This plate closes the rear of a 1/16 model tank hull, leans back 27° and carries fittings. Positions: (across to the right, up the slope), mm, from the point on its centre line 2 below its lower edge. That edge stays at 2 to clear the hull's floor.
1. Side walls 112 apart hold its edges up to 50.4, in grooves 1 deep, 4.2 wide. M2.5 screws enter at 9 and 42, reaching 7 past the groove.
2. Scale outline above: ±101.5 at 50.4, ±80 at 96.
3. Fittings with M2 threads, screwed from inside: (-64,83) (-64,75.8) (45.5,79) (0,23) (-23,12) (25,12) (±13.1,49) (±37.9,49); flush heads (±25.5,58).
4. Pegs of these fittings, of the hinges and of three glued covers, 1.94 mm thick at the root: (-77,87.2) (-51,87.2) (-77,71.6) (-51,71.6) (45.5,71.5) (45.5,86.5) (0,39.5) (-35,29) (-29,29) (23.5,25) (29.5,25) (38,27) (50,27) (-73,53) (82.6,53).
5. M2 hinge screws from outside: (±68.2,53) (±87.4,53). M4 nipples: (±25.5,50).
6. Inside, M3 catch screw (70,71); sliding 3.9 mm stem (60.5,79), pushed with 30 N.
7. Outdoors; 1,000 yearly.

The plate is mostly a drilling pattern, so I mill it from 4 mm 6061-T6 with its inner face up. Every face hole runs through, and the countersinks for the exhaust screws are on that side, so one set-up makes them all.

At 4 mm thick it enters the 4.2 mm grooves with 0.2 mm to spare. The lower part is 114 mm wide and fills both grooves to their floors. Its edges are tapped M2.5 at mid-thickness in a jig, with room for the screws' 7 mm. Where the outline steps out over the walls, a round relief of 1.7 mm radius in each inner corner clears the wall's corner.

Fitting screws pass through 2.2 mm holes and the pegs sit in 2 mm holes, so a fitting that has pegs is placed by them. The hinge screws and the catch's M3 screw have no nut behind them; the plate itself is tapped, and 4 mm of thread is ample for 30 N. The stem slides in a 4.3 mm hole. Paint protects the finished plate. The threads, the peg holes and the two edges that touch the groove floors are masked: a film of 0.05 mm would narrow a peg hole to 1.9 mm, too tight for a 1.94 mm peg.

CAD program (build123d, mm):

```python
"""Rear plate. x runs across to the right and y up the slope, from the brief's datum. z = 0 is the outer face; the inner face, which is up for milling, lies at z = -4."""

import math
from collections import namedtuple
from build123d import *

LEFT, RIGHT = SIDES = (-1, 1)
PITCH = {2: 0.4, 2.5: 0.45, 3: 0.5, 4: 0.7}  # ISO metric coarse
CLEARANCE = {2: 2.2, 2.5: 2.7, 3: 3.2, 4: 4.3}  # ISO 273 fine
COUNTERSINK = 2.24  # ISO 10642 head, in screw diameters
WALL_IN, PLATE = 56, 4
WALL_OUT = WALL_IN + PLATE
GROOVE_DEPTH = 1
GROOVE_OUT, EDGE_SCREW = WALL_IN + GROOVE_DEPTH, (2.5, 10)
EDGE_ENGAGED = GROOVE_OUT + EDGE_SCREW[1] - WALL_OUT
REAR_OUTLINE = [(GROOVE_OUT, 2), (GROOVE_OUT, 50.4), (101.5, 50.4), (80, 96)]
REAR_SCREW_UP = (9, 42)
HOOKS = (((-64, 87.2), 0), ((-64, 71.6), 180))
HOOK_PEG_X, HOOK_SCREW_Y = 13, -4.2
EXHAUST_Y = 25.5
NIPPLE_UP = 50
EXHAUST_SCREW_UP = 58
GUARD_UP = 53
GUARD_SCREW_X = 12.4
BLOCK_AT = (45.5, 79)
COVER_AT = (0, 23)
OVAL_AT = ((-32, 29), (26.5, 25))
HATCH_AT = (44, 27)
JACK_AT = (2, 12)
JACK_FOOT_X = (-25, 23)
PEG = (2, 2.8)  # locates a fitting in the plate
CATCH_AT = (70, 71)
BUTTON_AT = (60.5, 79)
HINGE_OUT = 61
HINGE_LENGTH = 33.6
HINGE_UP = 57
HINGE_KNUCKLES = 7
LEAF_SCREW_UP = -4
Hole = namedtuple("Hole", "at along d depth tap thread sink ream", defaults=(0, 0, 0, False))
UP, DOWN = (0, 0, 1), (0, 0, -1)
POINT = 0.3  # length of a 118 degree drill point, in diameters


def polar(radius, angle, centre=(0, 0)):
    return centre[0] + radius * math.cos(math.radians(angle)), centre[1] + radius * math.sin(math.radians(angle))


def plain(at, along, d, length, **more):
    """A hole that has its full diameter over this length."""
    return Hole(at, along, d, round(length + POINT * d + 0.3, 1), **more)


def tapped(at, along, size, engaged):
    """A tapped hole for a screw that goes in this far."""
    pitch = PITCH[size]
    thread = round(engaged + 2 * pitch, 1)
    return Hole(at, along, round(size - pitch, 2), round(thread + 1.5 * pitch + POINT * size, 1), size, thread)


def sunk(at, along, size, length):
    return plain(at, along, CLEARANCE[size], length, sink=round(COUNTERSINK * size, 2))


def drill(holes):
    """Cuts the holes from the part that is being built."""
    tools = []
    for h in holes:
        mouth = (h.tap or h.d) / 2
        outline = [(0, 0)] + ([(h.sink / 2, 0), (mouth, h.sink / 2 - mouth)] if h.sink else [(mouth, 0)])
        outline += [(mouth, h.thread), (h.d / 2, h.thread)] if h.tap else []
        outline += [(h.d / 2, h.depth - POINT * h.d), (0, h.depth)]
        section = Face(Wire.make_polygon([(r, 0, z) for r, z in outline]))
        tools.append(Solid.revolve(section, 360, Axis.Z).moved(Plane(h.at, z_dir=h.along).location))
    add(tools, mode=Mode.SUBTRACT)


def rounded_outline(corners):
    """An outline through corners (x, y, radius)."""
    with BuildSketch() as plan:
        Polygon(*[c[:2] for c in corners], align=None)
        for x, y, r in corners:
            fillet(plan.vertices().sort_by_distance((x, y, 0))[0], r)
    return plan.sketch


def fitted(at, turn, places):
    return [polar(math.hypot(*p), math.degrees(math.atan2(p[1], p[0])) + turn, at) for p in places]


HOOK_PEGS = ((-HOOK_PEG_X, 0), (HOOK_PEG_X, 0))
BLOCK_PEGS, ACCESS_PEGS, OVAL_PEGS, HATCH_PEGS = ((0, -7.5), (0, 7.5)), ((0, 16.5),), ((-3, 0), (3, 0)), ((-6, 0), (6, 0))
GUARD_SCREWS = ((-GUARD_SCREW_X, -4), (GUARD_SCREW_X, -4))
KNUCKLE = HINGE_LENGTH / HINGE_KNUCKLES
LEAF_SCREWS = ((-2 * KNUCKLE, LEAF_SCREW_UP), (2 * KNUCKLE, LEAF_SCREW_UP))
LEAF_PEGS = ((KNUCKLE, LEAF_SCREW_UP),)


def leaf_at(side):
    return side * (HINGE_OUT + HINGE_LENGTH / 2), HINGE_UP


def fitting_screws():
    """Where M2 screws pass through the rear plate from inside."""
    places = [p for at, turn in HOOKS for p in fitted(at, turn, [(0, HOOK_SCREW_Y)])] + [BLOCK_AT, COVER_AT] + fitted(JACK_AT, 0, [(x, 0) for x in JACK_FOOT_X])
    return places + [p for side in SIDES for p in fitted((side * EXHAUST_Y, GUARD_UP), 0, GUARD_SCREWS)]


def leaf_screws():
    return [p for side in SIDES for p in fitted(leaf_at(side), 0, LEAF_SCREWS)]


def rear_outline():
    corners = REAR_OUTLINE + [(-x, y) for x, y in reversed(REAR_OUTLINE)]
    with BuildSketch() as plan:
        add(rounded_outline([(x, y, 0.5) for x, y in corners]))
        with Locations(*[(side * (GROOVE_OUT + 1), REAR_OUTLINE[1][1] - 0.6) for side in SIDES]):  # relief for the wall's corner
            Circle(1.7, mode=Mode.SUBTRACT)
    return plan.sketch


def rear_face_holes():
    peg_places = [p for at, turn in HOOKS for p in fitted(at, turn, HOOK_PEGS)] + [p for at in OVAL_AT for p in fitted(at, 0, OVAL_PEGS)]
    peg_places += fitted(BLOCK_AT, 0, BLOCK_PEGS) + fitted(COVER_AT, 0, ACCESS_PEGS) + fitted(HATCH_AT, 0, HATCH_PEGS) + [p for side in SIDES for p in fitted(leaf_at(side), 0, LEAF_PEGS)]
    holes = [plain((*at, -PLATE), UP, PEG[0], PLATE) for at in peg_places] + [plain((*at, -PLATE), UP, CLEARANCE[2], PLATE) for at in fitting_screws()]
    holes += [sunk((side * EXHAUST_Y, EXHAUST_SCREW_UP, -PLATE), UP, 2, PLATE) for side in SIDES]
    holes += [plain((side * EXHAUST_Y, NIPPLE_UP, -PLATE), UP, CLEARANCE[4], PLATE) for side in SIDES] + [plain((*BUTTON_AT, -PLATE), UP, CLEARANCE[4], PLATE)]
    return holes + [tapped((*at, -PLATE), UP, 2, PLATE) for at in leaf_screws()] + [tapped((*CATCH_AT, -PLATE), UP, 3, PLATE)]


def rear_edge_holes():
    return [tapped((side * GROOVE_OUT, up, -PLATE / 2), (-side, 0, 0), EDGE_SCREW[0], EDGE_ENGAGED) for up in REAR_SCREW_UP for side in SIDES]


with BuildPart() as plate:
    extrude(rear_outline(), PLATE, dir=DOWN)
    drill(rear_face_holes() + rear_edge_holes())

result = plate.part
```
